This is the base of an indoor pallet-wrapping cart, 300 a year. Measured from the rear axle's middle (x left, y rearward, mm), frame rails support it at x ±244 from y -185 to 190, and the body cover above spans x ±346, y -697 to 197. Rear wheels 290 across fill x 285 to 355 each side; a differential 90 x 90 rises at the origin, its unit hung on M10 bolts at (±190, ±32). An 80 mm steering housing passes at (0, -522), with M10 bolts at (±47, -522 ±33), and pushes up with 1,000 N. M8 screws enter at x 0 and ±150, y -105 and 80, and at (0, -306); M12 ballast bolts at (±170, -560). Posts of 20 mm stand at (-280, -490), (160, -433) and (-152, -420). An M12 sensor at (215, -440) shifts 5° either way about the steering axis. A brake rod swings at (-226, -126), cables pass at (-120, -48), and the electrics above need air.

Everything meets this part in one plane, so it is a single S235 plate, laser-cut to the cover's outline and welded to the frame. The laser cuts all but the threaded holes, which are drilled and tapped.

The thickness comes from the steering housing, which sits 337 mm ahead of the frame. At 12 mm, 1,000 N gives 337 N m over a modulus of 16,560 mm³, or 20 MPa, and lifts the housing by about 0.6 mm. At 8 mm it would be 2 mm, and the steering axis would lean. The plate also gives the M12 bolts one diameter of thread, so no nuts are needed below.

The wheel openings run out through the edge and leave 9 mm beside each tyre. The differential has a 104 x 110 window, and further windows let warm air circulate. Posts stand in holes 0.35 mm wide of them, ready to weld. The sensor's hole is an arc about the steering axis, so adjusting it keeps its radius.

The model, in CadQuery:

```python
"""Deck."""

import math
import cadquery as cq

WAIST_Y = -380  # the sides begin to curve here
DECK_T = 12
FRAME_T = 8
DECK_PLAN = (345, -696, 197, 40, 2.26)
DECK_WINDOWS = [(104, 110, 0, 0), (320, 70, 0, 18), (190, 62, 0, 150), (84, 62, -186, 150), (84, 62, 186, 150)]  # width, length, x, y: for the differential, and to let the warm air of the electrics circulate
WHEEL_D = 290
RAIL_X = 240
UNIT_H = 35.8
WHEEL_X = RAIL_X + FRAME_T + UNIT_H + 1.5  # the half shaft's shoulder: the hub is clamped to it, clear of the bearing
AXLE_BOLTS = [(x, y) for x in (-190, 190) for y in (-32, 32)]
MOTOR_AT = (-112, -17)  # the traction motor's axis, from the axle
RELEASE_X = -226
NOSE_REAR = -474
NOSE_BOLTS = [(-170, -560), (170, -560)]
BULKHEAD_Y = (-83, 102)
BULKHEAD_BOLTS = [(x, -22) for x in (-150, 0, 150)]
BATTERY = (173, 330, 220)
BATTERY_STOP = (60, 10, 20)
BATTERY_PLAY = (2, 3)
BATTERY_AT = ((BATTERY_STOP[1] + BATTERY[0]) / 2 + BATTERY_PLAY[0], NOSE_REAR + BATTERY_PLAY[1] + BATTERY[1] / 2)
MOTOR_WAY = (-120, -48)
LOOM_D = 30
KINGPIN_Y = -522
STEER_RIGHT = 50
STEER_LEFT = 45
HOUSING_D = 80
HOUSING_PCD = 114
HOUSING_ANGLES = (35, 145, 215, 325)
SPRING_POST = (-280, -490)
DOG_R, DOG_AT, DOG, STOP_POST, STOP_SLEEVE = 180, 90, (50, 20, 19), (20, 27), (50, 18)  # the dog stands behind the kingpin; thick sleeves catch the turntable when the spring throws it
CAM_R = 230
CORNER_AT = 21
CORNER_SET = 5
CLEAR = {3: 3.4, 4: 4.5, 5: 5.5, 6: 6.6, 8: 9, 10: 11, 12: 13.5, 14: 15.5, 16: 17}  # clearance holes
CUT_PLAY, WELD_PLAY = 0.5, 0.35  # what a laser-cut hole is wider than the piece that lies in it, or is welded into it


def holes(body, d, spots):
    """Round holes through the deck."""
    return body.pushPoints(spots).circle(d / 2).cutBlind(DECK_T)


NOSE_TURNS = [math.pi * k / 16 for k in range(17)]


def nose(half, front, fullness):
    """Points along the full round nose."""
    found = []
    for t in NOSE_TURNS:
        u, v = (c * (abs(math.cos(t)) ** fullness + abs(math.sin(t)) ** fullness) ** (-1 / fullness) for c in (math.cos(t), math.sin(t)))
        found.append((half * u, WAIST_Y + (front - WAIST_Y) * v))
    return found


def outline(half, front, rear, corner, fullness):
    """A level section of the body: straight sides, the nose, two small rear corners."""
    return (
        cq.Workplane("XY")
        .spline(
            nose(half, front, fullness),
            tangents=[(0, front - WAIST_Y), (0, WAIST_Y - front)],
            parameters=NOSE_TURNS,
            scale=False,
        )
        .lineTo(-half, rear - corner)
        .tangentArcPoint((corner - half, rear), relative=False)
        .lineTo(half - corner, rear)
        .tangentArcPoint((half, rear - corner), relative=False)
        .close()
    )


def on_deck(angle, x, y):
    """A point of the turntable when it is turned so far to the right."""
    a = math.radians(-angle)
    return (x * math.cos(a) - y * math.sin(a), KINGPIN_Y + x * math.sin(a) + y * math.cos(a))


STOP_GAP = (DOG[1] + STOP_SLEEVE[0]) / 2
STEERING_STOPS = [on_deck(STEER_RIGHT - DOG_AT, DOG_R, -STOP_GAP), on_deck(-STEER_LEFT - DOG_AT, DOG_R, STOP_GAP)]
HOUSING_BOLTS = [on_deck(angle, HOUSING_PCD / 2, 0) for angle in HOUSING_ANGLES]
DECK_BULKHEAD_BOLTS = [(x, y + dy) for y in BULKHEAD_Y for x, dy in BULKHEAD_BOLTS]
RELEASE_SLOT = (MOTOR_AT[0] - 34, MOTOR_AT[0] + 7)


def cam_slot():
    """The curved slot about the kingpin."""
    start, end = CORNER_AT - CORNER_SET, CORNER_AT + CORNER_SET
    inner, outer = (CAM_R + s * (12 + CUT_PLAY) / 2 for s in (-1, 1))
    return (
        cq.Workplane("XY")
        .moveTo(*on_deck(-start, outer, 0))
        .threePointArc(on_deck(-CORNER_AT, outer, 0), on_deck(-end, outer, 0))
        .tangentArcPoint(on_deck(-end, inner, 0), relative=False)
        .threePointArc(on_deck(-CORNER_AT, inner, 0), on_deck(-start, inner, 0))
        .tangentArcPoint(on_deck(-start, outer, 0), relative=False)
        .close()
        .extrude(DECK_T)
    )


deck = outline(*DECK_PLAN).extrude(DECK_T)

wheel_wells = (
    cq.Workplane("XY")
    .pushPoints([(-WHEEL_X - 41, 0), (WHEEL_X + 41, 0)])
    .rect(100, WHEEL_D + 8)
    .extrude(DECK_T)
    .edges("|Z")
    .fillet(8)
)
deck = deck.cut(wheel_wells)
for width, length, x, y in DECK_WINDOWS:
    window = cq.Workplane("XY").center(x, y).rect(width, length).extrude(DECK_T).edges("|Z").fillet(10)
    deck = deck.cut(window)

deck = holes(deck, HOUSING_D + CUT_PLAY, [(0, KINGPIN_Y)])
deck = holes(deck, CLEAR[10], HOUSING_BOLTS + AXLE_BOLTS)
deck = holes(deck, 8, [*DECK_BULKHEAD_BOLTS, (0, BATTERY_AT[1])])
deck = holes(deck, 12, NOSE_BOLTS)
deck = deck.cut(cam_slot())
deck = (
    deck.pushPoints([(RELEASE_X, sum(RELEASE_SLOT) / 2)])
    .slot2D(RELEASE_SLOT[1] - RELEASE_SLOT[0], 13, 90)
    .cutBlind(DECK_T)
)
deck = holes(deck, STOP_POST[0] + WELD_PLAY, [SPRING_POST, *STEERING_STOPS])
deck = holes(deck, LOOM_D, [MOTOR_WAY])

result = deck
```
